- What it does: closes the left end of a tool case's wooden lid and holds the upper end of a lid stay.
- Datum: outer face, seam edge, middle of its 230 mm length; "rear" is the hinge side.
- Front and back rims, 10 thick: fingers at z 5 to 10, 15 to 20 and 25 to 33 at both ends.
- Top panel 6 thick, flush at z 33, edge 4.1 behind the outer face, corner radius 5. Its edge mustn't show.
- Stay bracket inside, with a 1.5 mm plate and two 2.5 × 8 wood screws, 46 and 72 to the rear of the middle, at z 20.
- The stay pulls with up to 135 N when someone pushes the open lid.
- Used indoors through dry and damp seasons.
- One per case, 3,000 a year.

The stay's screws sit to the rear of the middle on the inner face, which makes this board left-handed.

Oak 10 mm thick, with the grain along the board, lets the screws enter 6.5 mm. The 1.8 mm pilots are 7 mm deep and leave 3 mm, so the outside stays whole. At z 20 they are well clear of both the seam edge and the panel's ledge at z 27.

A router cuts the end gaps to match the rims' fingers: two of 5.1 mm and an open one about 8 mm high at the top. That leaves three fingers of about 5 mm, glued on their side grain.

The rebate, 6 mm deep, keeps a 4 mm lip outside the panel. The lip hides the panel's edge and is rounded to 3 mm.

CAD program (CadQuery, mm):

```python
"""Lid left end."""

import cadquery as cq

depth = 230
base_h, lid_h = 65, 33
wall, finger, glue_line = 10, 5, 0.1
corner_r, edge_r, rim_break = 4, 3, 0.5
panel_t, lip, rebate_r = 6, 4, 5  # the plywood top lies flush in a rebate, inside a rounded lip of solid oak
pilot_d = 1.8
pilot_depth = 7
stay_pivot = (59, base_h + 8)
bracket_pitch = 26
bracket_reach = 12
left_stay_holes = [(-stay_pivot[0] + k * bracket_pitch / 2, stay_pivot[1] + bracket_reach - base_h) for k in (-1, 1)]


def gap_heights(height, first):
    """Middles of the gaps between a wall's fingers; first is the row of the lowest one. The top row takes what is left of the height."""
    rows = height // finger
    middles = {(row + 0.5) * finger for row in range(first, rows, 2)}
    return sorted(middles | {height - finger / 2} if (rows - first) % 2 else middles)


def jointed_board(span, height, first, rim, top_r=0):
    """A wall along x with its outer face on y = 0 and fingers at both ends; rim is the height of its edge at the seam."""
    board = (
        cq.Workplane("XY")
        .box(span, wall, height, centered=(True, False, False))
        .edges("|Z and <Y")
        .fillet(corner_r)
    )
    board = (
        board.edges()
        .filter(lambda e: abs(e.Center().z - rim) < 1e-4)
        .edges("not >Y")
        .chamfer(rim_break)
    )
    if top_r:
        board = board.faces(">Z").edges("not >Y").fillet(top_r)
    gaps = (
        cq.Workplane("XY")
        .pushPoints([(s * span / 2, 0, z) for s in (-1, 1) for z in gap_heights(height, first)])
        .box(2 * wall, 2 * wall, finger + glue_line)
    )
    return board.cut(gaps)


def lid_wall(span, first):
    rebate = (
        cq.Workplane("XY", origin=(0, lip, lid_h - panel_t))
        .box(span - 2 * lip, 2 * wall, panel_t, centered=(True, False, False))
        .edges("|Z")
        .fillet(rebate_r)
    )
    return jointed_board(span, lid_h, first, 0, edge_r).cut(rebate)


board = lid_wall(depth, 1)

pilots = (
    cq.Workplane("XZ", origin=(0, wall, 0))
    .pushPoints(left_stay_holes)
    .circle(pilot_d / 2)
    .extrude(pilot_depth)
)

result = board.cut(pilots)
```
